This is the foot of a desk globe meant for a classic study. A brass post, 12 mm across, stands on the centre of its top face, which is the datum. An M5 stud runs from the post down the centre line to 32.5 mm below the datum, and takes a 15 x 1 mm washer, a 1.2 mm spring washer and a nut 8 mm across flats and 4.7 mm high, tightened from below with a socket spanner to a pull of 600 N. An 80 mm felt pad, 1 mm thick, goes underneath. The parts above weigh 250 g, centred 80 mm over the datum and 8 mm off the axis, and the globe must stand on a 15 degree slope. The whole globe should stay under 450 g. A hand may add 100 N, 6.3 mm off the axis. We need 20,000 a year for dry rooms.

The look and the weight limit both suit wood: acacia, turned, stained and varnished. At 93 mm across and 35 mm high it weighs about 120 g, and the globe tips at about 23 degrees on its 80 mm pad.

The height also hides the stud, which ends 2.5 mm above the underside. An 18 mm counterbore, 12 mm deep, takes the washer and a socket spanner and leaves 23 mm of wood in the clamp. The washer presses on about 153 mm², so 600 N gives 3.9 MPa. Under the post, pull and hand together reach about 13 MPa at one edge; acacia bears about 10 and may dent. The 5.5 mm hole is plain, because a thread in wood would not hold that pull for long.

The dome rises from a skirt 5 mm high to a step 46 mm across and 5.5 mm high. The lathe grips this step while the underside and counterbore are cut.

The part in CadQuery (millimetres):

```python
"""Base. z = 0 is the underside and z points up; the brief's datum, the top face, is at z = BASE_H."""

import cadquery as cq

BASE_D, BASE_H, BASE_EDGE = 93, 35, 4
STEP_D, STEP_H, STEP_EDGE = 46, 5.5, 1
SKIRT_H, SHOULDER = 5, (36, 24.5)  # the dome rises from the skirt, and flattens at this radius and height
BASE_HOLE, RECESS_D, RECESS_H = 5.5, 18, 12

root = (STEP_D / 2, BASE_H - STEP_H)
outline = (
    cq.Workplane("XY")
    .moveTo(*root)
    .lineTo(STEP_D / 2, BASE_H)
    .lineTo(0, BASE_H)
    .lineTo(0, 0)
    .lineTo(BASE_D / 2, 0)
    .lineTo(BASE_D / 2, SKIRT_H)
    .tangentArcPoint(SHOULDER, relative=False)
    .tangentArcPoint(root, relative=False)
    .close()
)
profile = (
    cq.Sketch()
    .face(outline.val())
    .vertices(cq.selectors.NearestToPointSelector((BASE_D / 2, 0, 0)))
    .fillet(BASE_EDGE)
    .reset()
    .vertices(
        cq.selectors.BoxSelector(
            (STEP_D / 2 - 1, BASE_H - STEP_H - 1, -1), (STEP_D / 2 + 1, BASE_H + 1, 1)
        )
    )
    .fillet(STEP_EDGE)
    .reset()
)

result = (
    cq.Workplane("XZ")
    .placeSketch(profile)
    .revolve(360, (0, 0, 0), (0, 1, 0))
    .faces("<Z")
    .workplane(origin=(0, 0, 0))
    .cboreHole(BASE_HOLE, RECESS_D, RECESS_H)
)
```
